The mast of a robot is screwed down on a rectangular aluminium tube, and its four M5 x 20 screws need something to hold in. They pass a 7 mm flange and the tube's 3.2 mm wall, at 34 either side of the mast's axis along the tube and 13 either side across it.

Inside, the tube is 44.4 wide and 31.7 high. It can be reached only from its open ends, 198 from the mast. Cables come down through a 25 mm hole on the mast's axis and need at least 20 of height below. A push on the screen puts 38 N·m on the joint, in any direction. Indoors; 40 a year.

Four loose nuts can't be held 198 mm inside a tube, so one plate carries all four threads. It slides in from the end.

It is 84 x 43.4 mm, which leaves 0.5 mm to each wall. The tube therefore keeps it square, and the screws find their threads. The thickness of 6.35 mm gives eight turns of M5 and leaves 25 mm below for the cables. A 30 mm hole in the middle clears the cable hole's edge.

The hardest push is across the tube, where the joint can tip only about the tube's edge, 25.4 mm from the axis. The far screws then pull about 450 N each. Threads in stainless steel 304 bear that easily, also when the mast is taken off and refitted.

Laser-cut from plate and tapped in a jig, it needs no milling.

CAD program (CadQuery, mm):

```python
"""Nut plate."""

import cadquery as cq

NUT_T = 6.35
BEAM_W = 50.8
BEAM_WALL = 3.175
MAST_SCREWS = [(x, y) for x in (-34, 34) for y in (-13, 13)]

result = (
    cq.Workplane("XY")
    .rect(2 * 42, BEAM_W - 2 * BEAM_WALL - 2 * 0.5)
    .extrude(NUT_T)
    .edges("|Z")
    .fillet(3)
    .cut(cq.Workplane("XY").circle(30 / 2).extrude(NUT_T))
    .cut(cq.Workplane("XY").pushPoints(MAST_SCREWS).circle(5 / 2).extrude(NUT_T))
)
```
